Two of these lift a 37 kg spraying helicopter, 181 N each, at 1,300 rpm. We need 400 a year, and have no composites shop.

Take the blade bolt's axis as datum. It stands 112 mm from the mast, and the tip must reach 1,113.5 mm from the mast. The grip's fork is 18 mm wide, and a screw head inside it ends 23 mm inboard of the bolt's axis. A 2 mm aluminium plate, 34 mm across at the bolt and then 28 mm wide to 60 mm outward, will be glued to each face of the root. A bush of 12.9 mm outside goes through the root. The blade must rise 2° from the fork's plane, and fold on the bolt.

For balance, a 6 mm lead wire lies 14 mm ahead of the bolt's line, from 460 to 930 mm out. Leave up to 100 mm more inboard of it for trimming. Expect sun, dust, pesticide and rinsing.

Without composites, laminated ash is light and strong along the span. Each blade is routed from both sides and painted; a pair comes from one plank, so their weights match closely.

The chord is 85 mm. With a tip speed of 152 m/s, two such blades hover at a mean lift coefficient of about 0.41. The section is symmetrical, 11.9 mm thick, thinning to 10.9 mm, with a 1.2 mm trailing edge that survives handling. The last 70 mm taper to a 60 mm tip.

The root is 13.7 mm thick. Both plates and two glue lines of 0.1 mm bring that to 17.9 mm, which leaves 0.1 mm of play in the fork; a root of 13.9 mm would come to 18.1 mm, 0.1 mm too thick. Its flats and its 13 mm hole are tilted 2° to give the rise. A round heel lets it fold.

At about 0.65 kg the blade pulls 7.5 kN. The wood behind the hole would shear at some 18 MPa, so the glued plates must carry it.

A 6.2 mm groove, open below, takes the lead. The wire pulls outward with 2.3 kN, so epoxy filler must bed it along its whole length; the filler is sanded flush before painting.

The part in build123d (millimetres):

```python
"""Main blade."""

import math
from collections import namedtuple
from build123d import *

ROTOR_D = 2227
PRECONE = 2
CHORD, ROOT_T, BLADE_BOLT = 85, 18, 112
ROOT_HOLE = 13
DOUBLER_T, DOUBLER_L = 2, 60  # bonded plates that take the blade's pull of 7.5 kN to its bolt
GLUE_T = 0.1  # glue line under each plate
WEIGHT_D, WEIGHT_L, WEIGHT_AT = 6, 470, (460, -14, -0.5)  # lead in the nose brings the section's balance to 31% of the chord
TRIM_ROOM = 100
X = Vector(1, 0, 0)
Z = Vector(0, 0, 1)
SIDES = (-1, 1)  # below, above
PITCHES = {2.5: 0.45, 3: 0.5, 4: 0.7, 5: 0.8, 6: 1, 8: 1.25, 10: 1.5, 36: 2}
LEAD_IN = 0.4  # chamfer at the mouth of each seat
Bore = namedtuple("Bore", "kind at along d depth through")


def put(at, z=Z, x=None):
    """A place whose z and x axes point the given ways."""
    return Location(Plane(origin=at, x_dir=x, z_dir=z))


def spot(place, *point):
    return (place * Pos(*point)).position


def way(place, direction=Z):
    return spot(place, direction) - place.position


def drilled(at, along, d, depth):
    return Bore("drill", Vector(at), Vector(along), d, depth, True)


def sink(bores):
    """Cuts a table of holes into the piece being built; a blind thread is drilled three pitches deeper."""
    cutters = []
    for b in bores:
        r, mouth = b.d / 2, (b.d / 2 if b.through and b.kind != "seat" else 0.01)
        edge = [(r, -min(mouth, 0.5)), (r, b.depth), (0, b.depth)]
        if b.kind == "seat":
            edge[:1] = [(r + LEAD_IN + mouth, -mouth), (r, LEAD_IN)]
        if b.kind == "tap" and not b.through:
            core, deep = round(b.d - PITCHES[b.d] + 0.01, 1) / 2, b.depth + 3 * PITCHES[b.d]
            edge[2:] = [(core, b.depth), (core, deep), (0, deep + 0.6 * core)]
        if b.kind == "ream" and not b.through:
            edge[2:] = [(0, b.depth + 0.6 * r)]
        section = Face(Wire.make_polygon([(u, 0, v) for u, v in [(0, edge[0][1]), *edge]]))
        cutters.append(put(b.at, b.along) * Solid.revolve(section, 360, Axis.Z))
    if cutters:
        add(cutters, mode=Mode.SUBTRACT)


def rounded(points, radius):
    """A closed outline with every corner rounded."""
    if sum(a[0] * b[1] - a[1] * b[0] for a, b in zip(points, points[1:] + points[:1])) < 0:
        points = points[::-1]
    with BuildSketch() as outline:
        Polygon(*points, align=None)
        if radius:
            fillet(outline.vertices(), radius)
    return outline.sketch


def blade_section(x, nose, chord, thick, foil, edge):
    """A symmetric section from y = nose aft: foil 1 is a four-digit NACA shape, 0 the root's full oval; edge is the trailing edge's thickness, blended in forward on top of thick."""
    half = []
    for k in range(1, 13):
        c = (1 - math.cos(math.pi * k / 14)) / (1 - math.cos(math.pi * 12 / 14))
        naca = 5 * (0.2969 * math.sqrt(c) - 0.126 * c - 0.3516 * c**2 + 0.2843 * c**3 - 0.1036 * c**4)
        half.append((nose + c * chord, foil * (thick * naca + c * edge / 2) + (1 - foil) * thick * math.sqrt(0.85 * c * (1 - 0.85 * c))))
    points = [*[Vector(x, y, z) for y, z in half[::-1]], Vector(x, nose, 0), *[Vector(x, y, -z) for y, z in half]]
    return Face(Wire([Edge.make_spline(points, parameters=list(range(len(points)))), Edge.make_line(points[-1], points[0])]))


def blade(rows, edge, root_t, cone, bores):
    heel = -rows[0][0] - 1
    with BuildPart() as piece:
        loft([blade_section(*row, edge) for row in rows], ruled=True)
        with BuildSketch(Plane.XZ.rotated((0, cone, 0))):  # flats for the glued plates, which the grip clamps
            for s in SIDES:
                add(rounded([(-2 * heel, s * root_t / 2), (rows[1][0], s * root_t / 2), (rows[1][0] + 2 * heel, s * 0.65 * rows[0][3]), (-2 * heel, s * 0.65 * rows[0][3])], 0))
        extrude(amount=100, both=True, mode=Mode.SUBTRACT)
        with BuildSketch():  # round heel, so that the blade folds
            Rectangle(2 * heel, 4 * heel, align=(Align.MAX, Align.CENTER))
            Circle(heel, mode=Mode.SUBTRACT)
        extrude(amount=root_t, both=True, mode=Mode.SUBTRACT)
        sink(bores)
    return piece.part


TRAILING_EDGE = 1.2
BLADE_L = ROTOR_D / 2 - BLADE_BOLT
MAIN_BLADE = [(-23, -21, 42, 27, 0), (DOUBLER_L + 2, -21, 42, 27, 0), (102, -22, 60, 17, 0.5), (135, -23, 76, 13, 0.85), (170, -23, CHORD, 11.5, 1),
              (BLADE_L - 70, -23, CHORD, 10.5, 1), (BLADE_L - 25, -18, 78, 9, 1), (BLADE_L, -4, 60, 6.5, 1)]
WOOD_T = ROOT_T - 0.1 - 2 * (DOUBLER_T + GLUE_T)  # leaves 0.1 of play in the grip's fork
GROOVE_R, GROOVE_L, GROOVE_AT = WEIGHT_D / 2 + 0.1, TRIM_ROOM + WEIGHT_L, Vector(WEIGHT_AT) - X * TRIM_ROOM
MAIN_BLADE_HOLES = [drilled(way(Rot(0, PRECONE, 0)) * WOOD_T / 2, -way(Rot(0, PRECONE, 0)), ROOT_HOLE, WOOD_T + 1)]

with BuildPart() as groove:
    with BuildSketch(Plane.XY.offset(GROOVE_R)):
        SlotCenterPoint((GROOVE_L / 2, 0), (0, 0), 2 * GROOVE_R)
    extrude(amount=-ROOT_T)
    fillet(groove.edges().group_by(Axis.Z)[-1], WEIGHT_D / 2)
with BuildPart() as piece:
    add(blade(MAIN_BLADE, TRAILING_EDGE, WOOD_T, PRECONE, MAIN_BLADE_HOLES))
    add(Pos(GROOVE_AT) * groove.part, mode=Mode.SUBTRACT)

result = piece.part
```
